Where a robot's forearm rolls in its elbow, a ring has to cover the reducer and hold the seal that keeps dust out. Distances run forward from the elbow's front face, on the roll axis. Angles run anticlockwise from the right, seen from the front.

- The face is 158 mm across, with eight M5 threads on 128 mm, the first at 0°.
- The reducer's flange, 115 mm across, stands from 0 to 9 mm and centres the ring.
- A rotating hub, 120 mm across, begins at 34 mm.
- A 120 x 140 x 12 shaft seal runs on it, from 36 to 48 mm.
- The forearm's rotating flange passes at 51 mm.
- A 6 mm zeroing pin drops in from outside and lies parallel to the axis, at radius 76 and 45°, from 44 to 56 mm.
- No load but the seal's press fit.
- Spatter, IP54. 300 a year.

The seal runs true only if its seat is concentric with the reducer. Turning both bores in one chucking gives that, so the ring is turned from 6061 tube. It is light, and anodising protects it.

The rear bore is 115.1 mm, a close fit on the reducer's flange. The front bore is 140 mm and holds the seal against a small shoulder. Between them the screws' seat lies at 28 mm. An M5 head is 5 mm high and ends at 33, just short of the hub at 34.

The ring is 160 mm across and 49 mm long, which leaves 2 mm to the rotating flange. Round the seal the wall is 10 mm thick. That lets me mill the zeroing notch, 6 mm wide and 5 mm deep, into the front edge at 45°. Its floor at radius 73 leaves 3 mm of metal over the seal's seat.

CAD program (FreeCAD, mm):

```python
"""Black band. The roll axis is x, and the elbow's front face lies at x = 150; angles run from +y toward +z."""

import math
import FreeCAD as App
import Part
from FreeCAD import Vector

CLEAR = {3: 3.4, 4: 4.5, 5: 5.5, 6: 6.6, 8: 9, 10: 11, 14: 15.5, 16: 18}
LEAD = 0.5  # lead-in chamfer


def polar(r, angle):
    return r * math.cos(math.radians(angle)), r * math.sin(math.radians(angle))


def circle_of(pcd, count):
    """Places on a bolt circle, at even steps."""
    return [polar(pcd / 2, k * 360 / count) for k in range(count)]


def chamfered(profile):
    """A turned profile of (radius, level) or (radius, level, chamfer) as plain points."""
    corners = [Vector(corner[1], corner[0], 0) for corner in profile]
    points = []
    for k, corner in enumerate(profile):
        here = corners[k]
        if len(corner) > 2:
            for side in (corners[k - 1], corners[(k + 1) % len(corners)]):
                points.append(here + (side - here).normalize() * corner[2])
        else:
            points.append(here)
    return points


NOTCH = 6
NOTCH_DEPTH = 5
J4_ZERO = (76, 45)


def zero_notch(at, r, angle, depth=NOTCH_DEPTH, run=6):
    """A notch for the zeroing pin, whose middle lies at radius r and that angle; it is cut to depth along the axis and runs out through the rim"""
    x, half = at - depth, NOTCH / 2
    a, b = Vector(x, r, half), Vector(x, r, -half)
    c, d = Vector(x, r + run, -half), Vector(x, r + run, half)
    wire = Part.Wire([
        Part.Arc(a, Vector(x, r - half, 0), b).toShape(),
        Part.LineSegment(b, c).toShape(),
        Part.LineSegment(c, d).toShape(),
        Part.LineSegment(d, a).toShape(),
    ])
    notch = Part.Face(wire).extrude(Vector(depth, 0, 0))
    notch.rotate(Vector(0, 0, 0), Vector(1, 0, 0), angle)
    return notch


BARREL_FRONT = 150
J4_FLANGE = 115
BAND_SPOTS = circle_of(128, 8)
BAND, BAND_FRONT, BAND_STEP = 80, 199, 178
BAND_HOLES = [Part.makeCylinder(CLEAR[5] / 2, BAND_STEP - BARREL_FRONT + 2, Vector(BARREL_FRONT - 1, y, z), Vector(1, 0, 0))
              for y, z in BAND_SPOTS]
BAND_NOTCH = zero_notch(BAND_FRONT, *J4_ZERO)
BLACK_BAND = [(J4_FLANGE / 2 + 0.05, BARREL_FRONT, LEAD), (BAND, BARREL_FRONT, 0.8), (BAND, BAND_FRONT, 0.8), (70, BAND_FRONT, 1), (70, BAND_FRONT - 13),
              (68.5, BAND_FRONT - 13), (68.5, BAND_STEP), (J4_FLANGE / 2 + 0.05, BAND_STEP)]

points = chamfered(BLACK_BAND)
section = Part.Face(Part.makePolygon(points + points[:1]))
band = section.revolve(Vector(0, 0, 0), Vector(1, 0, 0), 360)

result = band.cut(BAND_HOLES + [BAND_NOTCH])
Part.show(result)
```
